Under the power lead's cap on a motor housing, one seal has two tasks: to keep water jets out, and to hold liquid resin back while it is cast under vacuum inside the housing. The seat is flat; from its centre, x runs along the motor. The cap is 19.6 x 17.2 mm with 1.3 mm walls. Its two screws, at (-2, ±6.3), go through the housing's wall, and a hard foot round each stands on the seat and keeps the cap's rim 1.2 mm above it. Removable plugs close the screw holes while the resin is cast. In the cap's +x end an arch 7 mm wide, open below, lets the lead out; its rubber grommet stands on the seal, up to 3 mm in from the edge. A slot of 8.8 x 3.2 mm, long side across, is cut through the 2 mm wall at x = -5.8. Three insulated wires of 1.5 mm pass through it, 2.2 mm apart. An earth terminal must touch bare metal at (3.3, 4.4). Expect 95 °C, and 50,000 pieces a year.

Sheet rubber could seal the rim but not the slot, so I mould rim and plug as one piece in NBR.

The rim follows the cap's outline and is 1.5 mm thick. The feet stop the cap at 1.2 mm, which is a squeeze of 20% whatever the screws do. Since the screw holes lead into the housing, the sealing line has to run outside them. A window of 9.8 x 14.6 mm leaves a land of 1.3 mm along each side, as wide as the cap's wall, and bares the metal for the earth terminal. At the lead's end the land is 3.5 mm, which carries the grommet; rubber presses on rubber there, and the squeeze is less than 20%. Round the feet the rubber is cut back by a further 0.2 mm, so that none is caught under them.

At the slot a bush hangs down 2 mm, as deep as the wall. It is 0.2 mm larger than the slot each way, and its three holes are 1.4 mm for 1.5 mm wires. Both fits are tight, and that is what stops the resin at the slot. The rubber leaves the screw holes open, so their plugs must be in before the resin is cast. A 1° taper helps the bush in.

The model, in FreeCAD:

```python
"""Power gasket. Its bush is tight in the housing's slot and on the three phase cores, and holds the resin back; a window bares the seat for the earth lug."""

import math
import FreeCAD as App
import Part
from FreeCAD import Vector

MOULDED_PLAY = 0.2
CAP_DRAFT = 1
CAP_R = 1.2
CAP_COLUMN_D = 5
GASKET_T = 1.5
CAP_FOOT_Y = 0.9
POWER_CAP = (19.6, 17.2)
POWER_SCREWS = [(-2, 6.3), (-2, -6.3)]
LEAD_SLOT, LEAD_SLOT_X, BUSH_L, BUSH_GRIP, CORE_PITCH = (8.8, 3.2), -5.8, 2, 0.1, 2.2
EARTH_WINDOW, EARTH_WINDOW_X = (9.8, 14.6, 1.5), 1.4  # in the gasket
CORE_WIRE_D = 1.5


def rounded_plate(x_size, y_size, radius, x=0):
    box = Part.makeBox(x_size, y_size, GASKET_T, Vector(x - x_size / 2, -y_size / 2, 0))
    return box.makeFillet(radius, [e for e in box.Edges if e.BoundBox.ZLength > GASKET_T / 2])


def inner_feet(play=0):
    """The power cap's feet; the gasket runs outside them and the screws, whose holes go through the housing's wall."""
    columns = [Part.makeCylinder(CAP_COLUMN_D / 2 - 0.1 + play, GASKET_T, Vector(x, y, 0)) for x, y in POWER_SCREWS]
    foot_y = POWER_SCREWS[0][1] + CAP_FOOT_Y + play - 0.1
    band = Part.makeBox(POWER_CAP[0], 2 * foot_y, GASKET_T, Vector(-POWER_CAP[0] / 2, -foot_y, 0))
    return [column.common(band) for column in columns]


def tapered_bush():
    length, width = (size + 2 * BUSH_GRIP for size in LEAD_SLOT)
    r_top = width / 2
    r_tip = r_top - BUSH_L * math.tan(math.radians(CAP_DRAFT))
    end_y = length / 2 - r_top
    profile = Part.makePolygon([
        Vector(LEAD_SLOT_X - r_top, -end_y, 0),
        Vector(LEAD_SLOT_X + r_top, -end_y, 0),
        Vector(LEAD_SLOT_X + r_tip, -end_y, -BUSH_L),
        Vector(LEAD_SLOT_X - r_tip, -end_y, -BUSH_L),
        Vector(LEAD_SLOT_X - r_top, -end_y, 0),
    ])
    middle = Part.Face(profile).extrude(Vector(0, 2 * end_y, 0))
    end = Part.makeCone(r_tip, r_top, BUSH_L, Vector(LEAD_SLOT_X, end_y, -BUSH_L), Vector(0, 0, 1), 180)
    return middle.multiFuse([end, end.mirror(Vector(0, 0, 0), Vector(0, 1, 0))]).removeSplitter()


CORE_HOLES = [(LEAD_SLOT_X, k * CORE_PITCH) for k in (-1, 0, 1)]

part = rounded_plate(*POWER_CAP, CAP_R)
for foot in inner_feet(MOULDED_PLAY):
    part = part.cut(foot)
part = part.cut(rounded_plate(*EARTH_WINDOW, EARTH_WINDOW_X))
part = part.fuse(tapered_bush()).removeSplitter()
for x, y in CORE_HOLES:
    part = part.cut(Part.makeCylinder((CORE_WIRE_D - BUSH_GRIP) / 2, 2 * (BUSH_L + GASKET_T), Vector(x, y, -(BUSH_L + GASKET_T))))

result = part.removeSplitter()
Part.show(result)
```
